Four posts hold an instrument plate above the moving table of a wafer tester. Needles on the plate touch pads on the wafer, so sideways movement of the plate shows up directly as error. Keep it under 5 µm.

Datum is the post's seat, a machined face on a cast-iron base with an M10 thread 24 mm deep. The plate's underside lies 296 mm above it. The plate is 12 mm thick, and an M8 x 25 cap screw comes down through it into each post. The seats are 33 mm across; stay within that, as the table passes nearby.

Plate and instruments weigh at most 20 kg. When the table steps, the base shakes at no more than 0.4 m/s², which makes 2 N sideways on each post. The posts go in after the base is installed, with hand tools. Dry clean room. 480 a year.

Stiffness sets the diameter. Taken at worst as a cantilever, a 30 mm steel post 296 mm long has 3EI/L³ = 3 x 210,000 x 39,800 / 296³, or about 970 N/mm. The 2 N load moves it 2 µm, inside the 5 µm allowed. Aluminium at a third of the modulus would move about 6 µm.

I choose C45 bright bar. Its outside can stay as drawn, so only the ends are turned, and blackening is enough protection in a dry room.

The lower end has an M10 stud 20 mm long, which stops short of the 24 mm hole's bottom. A relief behind the thread lets the shoulder seat fully. The top is tapped M8, 18 mm deep, for the 13 mm of screw that comes through the plate. Two flats, 27 mm across and 20 mm high, take a spanner. They start 30 mm above the seat, clear of the base.

The part in OpenSCAD (millimetres):

```openscad
// Pillar.

$fn = 96;

DECK_Z = 625;
BED_T = 44;
BLOCK_H = 28;
TABLE_T = 14;
Z_RANGE = [-9.5, 0.5];
STAGE_H = 75;
MOUNT_H = 30;
STAGE_TOP = DECK_Z + MOUNT_H + STAGE_H;
SADDLE_TOP = STAGE_TOP + BLOCK_H + BED_T;
TABLE_TOP = SADDLE_TOP + BLOCK_H + TABLE_T;
PLATFORM_TOP = 108;
RING_H = 15;
HUB_T = 8;
INSULATOR_T = 17;
CHUCK_T = 14;
HUB_TOP = PLATFORM_TOP + RING_H + HUB_T;
CHUCK_TOP = HUB_TOP + INSULATOR_T + CHUCK_T;
CONTACT_Z = TABLE_TOP + CHUCK_TOP + Z_RANGE[1] - Z_RANGE[0];
PLATEN_Z = 10;
PILLAR_D = 30;
PILLAR_STUD_L = 20;
PILLAR_TAP_L = 18;
PITCH = [[2, 0.4], [3, 0.5], [4, 0.7], [5, 0.8], [6, 1], [8, 1.25], [10, 1.5], [12, 1.75], [16, 2]];
eps = 0.01;

// Upright cylinder between two heights.
module disc(d, z0, z1) {
    translate([0, 0, z0]) cylinder(d = d, h = z1 - z0);
}

// The section of a threaded stud under z = 0, with its chamfer and a DIN 76 relief.
function stud(d, length) =
    let (pitch = lookup(d, PITCH), root = d / 2 - 0.8 * pitch, relief = 2 * pitch)
    [[0, -length], [root, -length], [d / 2, d / 2 - root - length], [d / 2, -relief], [root, -relief], [root, 0]];

PILLAR_H = CONTACT_Z + PLATEN_Z - STAGE_TOP;

module pillar() {
    r = PILLAR_D / 2;
    difference() {
        rotate_extrude()
            polygon(concat(
                stud(10, PILLAR_STUD_L),
                [[r - 0.5, 0], [r, 0.5], [r, PILLAR_H - 0.5], [r - 0.5, PILLAR_H], [0, PILLAR_H]]
            ));
        disc(8, PILLAR_H - PILLAR_TAP_L, PILLAR_H + eps);
        for (side = [-1, 1])
            translate([side > 0 ? 13.5 : -r - eps, -r, 30])
                cube([r - 13.5 + eps, PILLAR_D, 20]);
    }
}

pillar();
```
